A pilot's camera must be kept from shaking, yet tilt by hand and stay where it is set. This piece sits between the camera's left side and a 2 mm side plate. Datum: midway between the camera's two screws, x to the rear, y up, sizes in mm.
- The side plate's window is two circles of radius 5.8, at (0, 0) and (6.2, 0), blended by hollows of radius 2.
- The plate's inner face is 1.5 from the camera.
- M2 screws with 3.6 heads enter the camera at (0, 3) and (0, -3). The upper one is the pivot. The lower one swings round it, 25 degrees forward and 5 back.
- The screws are drawn down until their heads sit 0.5 inside the plate's outer face.
- Crash load 2.8 N. Use outdoors up to 40 °C.
- 3,000 a year.

It has to be soft enough to stop vibration and grippy enough to act as a friction hinge, so it is moulded in silicone.

A plug fills the window through the plate. A flange 1.5 mm thick, with a lip 1.2 mm wider all round, fills the gap to the camera and stops the damper from being pulled out through the plate. No metal of the camera meets the plate.

The total thickness is 3.5 mm. The heads squeeze it by 0.5 mm, or 14%, and that pressure holds the tilt; how firmly is to be tested. The pivot hole is 2 mm, snug on its screw. The lower screw runs in an arc slot of 6 mm radius, which covers the 30 degrees asked. At the slot's forward end 1.3 mm of silicone is left to the plug's edge. A short straight slot lies in the rear lobe.

The model, in CadQuery:

```python
"""Camera damper. For the left cheek. The upper screw is the camera's pivot; the lower one runs in an arc round it."""

import math
import cadquery as cq

CHEEK_T = 2
M2 = 2
CAGE_W = 23
TILT_SLOT = 25
TILT_DOWN = 5
CAMERA_W = 20
CAMERA_SCREWS = 6
DAMPER_R = 5.8
DAMPER_SPAN = 6.2
DAMPER_LIP = 1.2
DAMPER_FLANGE = (CAGE_W - CAMERA_W) / 2
SCALLOP_R = 2


def damper_outline(grow=0.0):
    """Two round ends, joined by a scallop on either side."""
    r = DAMPER_R + grow
    mid = DAMPER_SPAN / 2
    reach = DAMPER_R + SCALLOP_R
    scallop_y = math.sqrt(reach**2 - mid**2)
    x, y = r * mid / reach, r * scallop_y / reach
    waist = scallop_y - (SCALLOP_R - grow)
    return (
        cq.Workplane("XY")
        .moveTo(x, -y)
        .threePointArc((mid, -waist), (DAMPER_SPAN - x, -y))
        .threePointArc((DAMPER_SPAN + r, 0), (DAMPER_SPAN - x, y))
        .threePointArc((mid, waist), (x, y))
        .threePointArc((-r, 0), (x, -y))
        .close()
    )


def round_pivot(r, angle):
    """The point at radius r and an angle in degrees round the camera's pivot."""
    a = math.radians(angle)
    return r * math.cos(a), CAMERA_SCREWS / 2 + r * math.sin(a)


thick = DAMPER_FLANGE + CHEEK_T
start, end = 270 - TILT_SLOT, 270 + TILT_DOWN
middle = (start + end) / 2
inner, outer = CAMERA_SCREWS - M2 / 2, CAMERA_SCREWS + M2 / 2

pivot = cq.Workplane("XY").center(0, CAMERA_SCREWS / 2).circle(M2 / 2).extrude(thick)
tilt_slot = (
    cq.Workplane("XY")
    .moveTo(*round_pivot(outer, start))
    .threePointArc(round_pivot(outer, middle), round_pivot(outer, end))
    .tangentArcPoint(round_pivot(inner, end), relative=False)
    .threePointArc(round_pivot(inner, middle), round_pivot(inner, start))
    .tangentArcPoint(round_pivot(outer, start), relative=False)
    .close()
    .extrude(thick)
)
rear_slot = cq.Workplane("XY").center(DAMPER_SPAN + 0.2, 0).slot2D(4.6, 1.8).extrude(thick)

damper = (
    damper_outline(DAMPER_LIP)
    .extrude(DAMPER_FLANGE)
    .union(damper_outline().extrude(thick))
    .cut(pivot)
    .cut(tilt_slot)
    .cut(rear_slot)
)

result = damper
```
